A sliding door leaf of about 70 kg hangs well in front of the slider that carries it, and something has to bridge the distance. From the slider's left end, its upright face has M6 threads at 90 mm and then every 250 mm up to 1,340 mm, whose places stray a little over that length; the leaf's top edge lies 19 mm below the thread line, runs from 347.5 to 1,370.5 mm, is 27.3 mm deep, and has its outer face 127 mm in front of the slider. A header passes 30 mm above the thread line and another leaf's runner 29 mm below it; the leaf's foot is guided, so it can't swing. One is needed per door, 20 a year.

The leaf's weight acts about 113 mm in front of the slider, a moment of 70 x 9.81 x 0.113 = 78 N·m. The foot guide takes most of it, but the bridge must stay stiff within a low space.

Box section of 127 x 38.1 x 3.175 mm in S235 does that. It spans the distance in one piece, leaves about 10 mm above and below, and its flat underside is welded to the leaf's top. It is sawn to 1,368 mm.

Six M6 screws go in through the tube. The front wall has 14 mm holes for head, washer and key. The back wall, which is clamped, has 7.6 mm holes, so each thread may stray by 0.8 mm. Captive 12 mm washers bridge these wide holes.

Each screw carries only about 130 N of the weight. The holes are drilled in a jig.

CAD program (build123d, mm):

```python
"""Front runner. x = 0 is the slider's left end, z = 0 the thread line, and the slider's face lies at y = 63.5, behind the tube."""

import math
from collections import namedtuple
from build123d import *

X = Vector(1, 0, 0)
Y = Vector(0, 1, 0)
O = Vector(0, 0, 0)
CUT = Mode.SUBTRACT
THIN_WALL = 3.175  # of tubes
Tube = namedtuple("Tube", "w h wall")  # lying: across and up; standing: along x and along y
RAIL_Z = (2600, 2552, 2504)
RUNNER_H, RUNNER_LENGTH, RUNNER_SCREWS = 38.1, 1368, range(90, 1341, 250)
RUNNER_HOLE = 7.6
FRONT_LEFT, INNER_LEFT, LEAF_EDGE, DOOR_TRAVEL = -1443, -1740, -420, 3424
CATCH_INSET = 22
DOOR_SLACK = 2
MIDDLE_SHUT = DOOR_TRAVEL - (LEAF_EDGE - FRONT_LEFT - 2 * CATCH_INSET)
BACK_SHUT = MIDDLE_SHUT - (LEAF_EDGE - INNER_LEFT - 2 * CATCH_INSET)
GUIDE_END = 26
STOP_SETTING = 15
SHOE_WIDTH = 100
SHOE_Z = 162
GUIDE_LUG_X = GUIDE_END - STOP_SETTING - BACK_SHUT - DOOR_SLACK - SHOE_WIDTH / 2
Leaf = namedtuple("Leaf", "name left bottom runner rail shut travel shoe")
LEAVES = (Leaf("Front", FRONT_LEFT, SHOE_Z, 127, RAIL_Z[0], DOOR_TRAVEL, DOOR_TRAVEL, -930), Leaf("Middle", INNER_LEFT, 298, 82.55, RAIL_Z[1], MIDDLE_SHUT, MIDDLE_SHUT + DOOR_SLACK, GUIDE_LUG_X + SHOE_WIDTH + DOOR_SLACK),
          Leaf("Back", INNER_LEFT, 298, 38.1, RAIL_Z[2], BACK_SHUT, BACK_SHUT + DOOR_SLACK, GUIDE_LUG_X))


def plane(at, way):
    """The plane through a point whose normal is way."""
    way = Vector(way).normalized()
    across = Y if abs(way.X) > 0.7 else X
    return Plane(origin=at, x_dir=across - way * across.dot(way), z_dir=way)


def grid(xs, ys, zs):
    many = lambda v: v if isinstance(v, (list, tuple, range)) else [v]
    return [Vector(x, y, z) for x in many(xs) for y in many(ys) for z in many(zs)]


def outline(points):
    """A sketch through (x, y) points; a third number rounds that corner."""
    with BuildSketch(mode=Mode.PRIVATE) as sketch:
        flat = [p[:2] for p in points]
        clockwise = sum(a[0] * b[1] - a[1] * b[0] for a, b in zip(flat, flat[1:] + flat[:1])) < 0
        Polygon(*(flat[::-1] if clockwise else flat), align=None)
        for x, y, radius in (p for p in points if len(p) > 2):
            fillet(sketch.vertices().sort_by_distance((x, y, 0))[0], radius)
    return sketch.sketch


def rectangle(x0, x1, y0, y1, radius=0):
    return [(x, y, radius) if radius else (x, y) for x, y in ((x0, y0), (x1, y0), (x1, y1), (x0, y1))]


def centred(width, height, radius=0):
    return rectangle(-width / 2, width / 2, -height / 2, height / 2, radius)


def prism(points, z0, z1, on=Plane.XY, mode=Mode.ADD):
    sketch = outline(points) if isinstance(points, list) else points
    return extrude(on.offset(z0) * sketch, z1 - z0, dir=on.z_dir, mode=mode)


def holes(points, way, d, depth):
    """Holes from the face whose normal is way."""
    with Locations(*(plane(p, way) for p in points)):
        Cylinder(d / 2, depth, align=(Align.CENTER, Align.CENTER, Align.MAX), mode=CUT)


def member(size, way, length, start=0, end=0, on=None):
    """A length of box section from the origin. start and end mitre it about its h direction, or about w if given as (angle,)."""
    on = on or {(1, 0, 0): Plane.YZ, (0, 1, 0): Plane(O, -X, Y), (0, 0, 1): Plane.XY}[tuple(way)]
    spare = max(size.w, size.h)
    prism(centred(size.w, size.h, 2 * size.wall), -spare, length + spare, on)
    prism(centred(size.w - 2 * size.wall, size.h - 2 * size.wall, size.wall), -spare, length + spare, on, CUT)
    for z, angle, keep in ((0, start, Keep.TOP), (length, end, Keep.BOTTOM)):
        across, angle = (on.y_dir, angle[0]) if isinstance(angle, tuple) else (on.x_dir, angle)
        split(bisect_by=Plane(on.z_dir * z, z_dir=on.z_dir - across * math.tan(math.radians(angle))), keep=keep)


def runner(leaf):
    member(Tube(leaf.runner, RUNNER_H, THIN_WALL), X, RUNNER_LENGTH)
    holes(grid(RUNNER_SCREWS, leaf.runner / 2, 0), Y, RUNNER_HOLE, THIN_WALL)
    holes(grid(RUNNER_SCREWS, -leaf.runner / 2, 0), -Y, 14, THIN_WALL)


with BuildPart() as bar:
    runner(LEAVES[0])

result = bar.part
```
